Each wheel of a small robot has nine free rollers, and this is the hard centre of one. It turns on a fixed steel pin, 2 mm across, between two flat plastic faces, 21.6 mm apart and square to the pin. A soft tread surrounds it: a barrel 20.4 mm long, 9 mm across in the middle and 6.7 mm at its ends. The tread needs at least 0.9 mm of thickness everywhere and must not rub on the faces. The floor presses with up to 3.7 N across the pin and drags the tread along the pin with 2.3 N, either way. When the robot runs sideways the roller turns at about 1,150 rpm. It gets no oil and some floor dust. With 36 per robot we use 72,000 a year.

Running dry on steel points to nylon, and the number to moulding. The bearing load is light once the bore has bedded in. The bore tapers, so a new one touches the pin only at its narrow middle when the floor presses there. After 0.02 mm of wear it bears over about 4 mm: 3.7 N over 2 x 4 mm averages 0.46 MPa, at about 0.13 m/s. That makes 0.06 MPa m/s, and dry nylon takes about 0.1. When the floor presses nearer an end, the roller tips and lies on one half of the bore, at about 0.18 MPa.

The outside is a double cone, 5.8 mm across in the middle and 4.8 mm at the ends. A plain cylinder would leave the drag along the pin to the bond alone; here the tread would have to climb the cone to slip off. It also leaves 1.6 mm of tread in the middle and 0.9 mm at the ends.

The core is 21.2 mm long, so it has 0.2 mm of play at each end. It stands 0.4 mm out of the tread on both sides, and the hard ends touch the faces before the soft tread can.

The bore is 2.2 mm in the middle and opens to 2.4 mm at the ends. Two core pins meet halfway and draw out easily.

The part in CadQuery (millimetres):

```python
"""Roller core. A double cone, which keys the tread on it."""

import math
import cadquery as cq

DRAFT = 1
CORE_D, CORE_END_D, CORE_L, CORE_BORE = 5.8, 4.8, 21.2, 2.2


def lean(height, angle=DRAFT):
    return height * math.tan(math.radians(angle))


end, bore = CORE_L / 2, CORE_BORE / 2 + lean(CORE_L / 2, DRAFT / 2 + 0.05)
core = (
    cq.Workplane("XZ")
    .polyline([
        (bore + 0.3, -end),
        (CORE_END_D / 2, -end),
        (CORE_D / 2, 0),
        (CORE_END_D / 2, end),
        (bore + 0.3, end),
        (bore, end - 0.3),
        (CORE_BORE / 2, 0),
        (bore, 0.3 - end),
    ])
    .close()
    .revolve(360, (0, 0, 0), (0, 1, 0))
)

result = core
```
